- Cover for the body side of a robot's left upper arm, including the shoulder. 3,000 a year, indoors, wiped damp, no tray load.
- Datum: elbow. x backward, y up, z outward, in mm.
- Outer cover: meets this one at z 0, across a gap of 0.4. The outline runs from y −42 to 300 and is widest near y 130, from x −9 to 110. A tongue 2.4 high stands on its edge and reaches 2 into this cover, 1.3 to 2.35 below the surface.
- Core tube: 25 square, z ±12.5, leaning back 20 degrees from x −8, y 0. Two 3.5 mm screws come through it at x 29, y 101 and x 60, y 188, and end at z −23.
- Forearm tube: 25 square, centred on y 0, z −25, running forward from x 2.
- Shoulder stub: along z at x 81, y 244. It ends in a 64 mm flange with its outer face at z −107, over which this cover must slide. Two flats on the flange, 50 apart, leave room for the hand sensor's lead.
- Torso: a 73 mm hole round the stub.
- Hand sensor's lead: 3 mm thick. It comes out of the torso beside the stub, runs down inside the arm and leaves forward on top of the forearm tube.

The shoulder decides this piece. The cover slides over a 64 mm flange, yet must pass a 73 mm hole. A round sleeve, 70 mm outside and 65 mm inside at its end, does both. It stops at z −104, 3 mm short of the flange. The sensor's lead enters it past one of the flange's flats, where 7.5 mm is free.

I mould sleeve and half shell as one piece in ABS, drawn along the sleeve, with a 2.5 mm wall. The sleeve widens by 0.7 degrees a side toward the arm, so it leaves the mould.

Two 7 mm bosses stand against the core tube's inner face at z −12.5. The screws bite about 10 mm into them and clamp both covers onto the tube.

A rebate along the seam takes the other cover's tongue, with 0.15 mm of play outside it, so the two surfaces stay level. At the elbow a slot 32 mm high lets the forearm tube out, with at least 5.5 mm to spare above it and 1.5 mm below. The sensor's 3 mm lead leaves through the space above.

The model, in CadQuery:

```python
"""Left upper arm inner."""

import math
import cadquery as cq

WALL_SMALL = 2.5
SEAM = 0.4
LAP_HIGH = 2
LAP_OUTSIDE = 1.3
LAP_PLAY = 0.15
SMALL_BOSS_D = 7
SMALL_PILOT_D = 2.8
UP = cq.Vector(0, 0, 1)
DOWN = cq.Vector(0, 0, -1)

# Rows: (x, y0, y1, z0, z1, z of the widest line, fullness: 2 is an ellipse)
UPPER_ARM = [(s, -back, -front, inner, outer, 0, 2.5) for s, front, back, inner, outer in
             [(-42, -53, 14, -22, 25), (35, -39, 61, -24, 29), (130, -9, 110, -27, 35), (225, 30, 134, -28, 30), (300, 46, 133, -27, 27)]]
ENDS = ((46, 2), (64, 2))  # (depth, fullness) of the dome that closes each end
DRAFT = 1.5  # lean of both halves away from the widest line
STATIONS = 32
ARM_TUBE, ARM_LEAN, ARM_FOOT = 25, 20, -8
STUB_ALONG = 260
UPPER_SCREWS = (108, 200)
SLEEVE_D = 70
SLEEVE_END = -104
UPPER_CORE = cq.Location((ARM_FOOT, 0, 0), (0, 0, -ARM_LEAN))
INNER_HALF = 180


def between(rows, x):
    """The row at x, on smooth curves through the given rows."""
    def slope(k):
        a, b, c = rows[max(k - 1, 0)], rows[k], rows[min(k + 1, len(rows) - 1)]
        if a is b or b is c:
            return [(v - u) / (c[0] - a[0]) for u, v in zip(a, c)]
        h, g = b[0] - a[0], c[0] - b[0]
        return [((v - u) * g / h + (w - v) * h / g) / (h + g) for u, v, w in zip(a, b, c)]

    k = min(max(sum(r[0] <= x for r in rows) - 1, 0), len(rows) - 2)
    h = rows[k + 1][0] - rows[k][0]
    t = (x - rows[k][0]) / h
    return [(1 + 2 * t) * (1 - t) ** 2 * a + t * (1 - t) ** 2 * h * p + t * t * (3 - 2 * t) * b + t * t * (t - 1) * h * q
            for a, b, p, q in zip(rows[k], rows[k + 1], slope(k), slope(k + 1))]


def section(x):
    """Middle and half width, depth below and above the widest line, that line's height and the fullness at x, domes included."""
    _, y0, y1, z0, z1, mid, n = between(UPPER_ARM, x)
    f = 1
    for (depth, fullness), inside in zip(ENDS, (x - UPPER_ARM[0][0], UPPER_ARM[-1][0] - x)):
        if inside < depth:
            f *= (1 - (1 - max(inside, 0) / depth) ** fullness) ** (1 / fullness)
    return (y0 + y1) / 2, f * (y1 - y0) / 2, f * (mid - z0), f * (z1 - mid), mid, n


def spot(x, turn, wall=0.0):
    """The point of the arm at x, turned from +Y toward +Z, wall below its surface."""
    def point(x, turn):
        y, half, below, above, mid, n = section(x)
        c, s = math.cos(math.radians(turn)), math.sin(math.radians(turn))
        r = (abs(c) ** n + abs(s) ** n) ** (-1 / n)
        rise = r * s * (above if s > 0 else below)
        return cq.Vector(x, y + r * c * (half - math.tan(math.radians(DRAFT)) * abs(rise)), mid + rise)

    here = point(x, turn)
    if not wall:
        return here
    inward = (point(x + 0.01, turn) - point(x - 0.01, turn)).cross(point(x, turn + 0.1) - point(x, turn - 0.1))
    return here + inward.normalized() * wall


def stations():
    """Places at even steps along the arm's outline."""
    a, b = UPPER_ARM[0][0], UPPER_ARM[-1][0]
    widest = max(r[2] - r[1] for r in UPPER_ARM) / 2
    steps = [a + (b - a) * (1 - math.cos(k * math.pi / 600)) / 2 for k in range(601)]
    fine = [x for x in steps if section(x)[1] > 0.07 * widest]
    outline = [(x, *section(x)[:4]) for x in fine]
    run = [0]
    for p, q in zip(outline, outline[1:]):
        run.append(run[-1] + math.dist(p, q))
    rows = list(zip(run, fine))
    return [between(rows, run[-1] * k / (STATIONS - 1))[1] for k in range(STATIONS)]


def skin(wall=0.0):
    """The inner half of the arm as a solid, wall below its surface.
    A body inside the surface runs a little past the open face, so that a shell is the one less the other."""
    at = cq.Location(cq.Plane((0, 0, 0), (0, 1, 0), (0, 0, 1)))
    places, wires = stations(), []
    turns = [INNER_HALF + k * 12 for k in range(16)]
    for x in places:
        points = [spot(x, t, wall) for t in turns]
        if x in (places[0], places[-1]):
            level = sum(p.x for p in points) / len(points)
            points = [cq.Vector(level, p.y, p.z) for p in points]
        ways = [(spot(x, turns[0] + 1) - spot(x, turns[0])).normalized(), (spot(x, turns[-1]) - spot(x, turns[-1] - 1)).normalized()]
        ways = [cq.Vector(0, w.y, w.z) for w in ways]
        past = min(wall / 8, 0.4)
        points[0], points[-1] = points[0] - ways[0] * past, points[-1] + ways[1] * past
        ways = [ways[0] * (points[1] - points[0]).Length, ways[1] * (points[-1] - points[-2]).Length]
        curve = cq.Edge.makeSpline(points, tangents=ways, parameters=list(range(16)), scale=False)
        wires.append(cq.Wire.assembleEdges([curve, cq.Edge.makeLine(points[-1], points[0])]).moved(at))
    return cq.Solid.makeLoft(wires)


def post(at, way, d, length, draft):
    """A round post or hole from a point along a direction. With draft it widens on the way."""
    return cq.Solid.makeCone(d / 2, d / 2 + length * math.tan(math.radians(draft)), length, at, way)


def slab(at, width, high, corner, length, draft):
    """A round-cornered block standing on a point. With draft it widens on the way."""
    more = length * math.tan(math.radians(draft))
    outline = cq.Sketch().rect(width + 2 * more, high + 2 * more).vertices().fillet(corner + more)
    x, y, z = at
    return cq.Workplane("XY", origin=(x, y, z + length)).placeSketch(outline).extrude(-length, taper=draft)


def pilot(at, way, d, room):
    """The pilot hole of a boss, cored with draft to just short of the wall at the far end of the room."""
    reach = cq.Edge.makeLine(at, at + way * 200).intersect(room).Edges()[0].Length()
    return post(at, way, d + 0.1, round(reach - 0.5), -0.55)


def rebate():
    """The arm's outline at its seam, an inset below its surface, drawn out between two heights."""
    seam = cq.Face.makePlane(4000, 4000, cq.Vector(0, 0, -SEAM / 2), UP)
    outline = skin(LAP_OUTSIDE - LAP_PLAY).intersect(seam).Faces()[0]
    low, high = -LAP_HIGH - SEAM, 1
    return cq.Solid.extrudeLinear(outline.moved(cq.Location((0, 0, low))), UP * (high - low))


def along_core(along, z=0):
    return cq.Vector(*(UPPER_CORE * cq.Location((0, along, z))).toTuple()[0])


def make_upper_arm_inner_left():
    room = skin(WALL_SMALL)
    bosses = [along_core(along, -ARM_TUBE / 2) for along in UPPER_SCREWS]
    sleeve_end = along_core(STUB_ALONG, SLEEVE_END)

    cavity = cq.Workplane(obj=room).union(
        cq.Workplane(obj=post(sleeve_end, UP, SLEEVE_D - 2 * WALL_SMALL, -SLEEVE_END - 11, 0.7))
    )
    for at in bosses:
        cavity = cavity.cut(cq.Workplane(obj=post(at, DOWN, SMALL_BOSS_D, 25, 1)))

    above_seam = cq.Workplane("XY", origin=(0, 0, -SEAM / 2)).box(1000, 1000, 50, centered=(True, True, False))
    shell = (
        cq.Workplane(obj=skin())
        .cut(above_seam)
        .union(cq.Workplane(obj=post(sleeve_end, UP, SLEEVE_D, -SLEEVE_END - 14, 0.7)))
        .cut(cavity)
        .cut(cq.Workplane(obj=rebate()))
        .cut(slab((-32, 2, -40), 84, ARM_TUBE + 7, 3, 41, 1))
    )
    for at in bosses:
        shell = shell.cut(cq.Workplane(obj=pilot(at, DOWN, SMALL_PILOT_D, room)))
    return shell


result = make_upper_arm_inner_left()
```
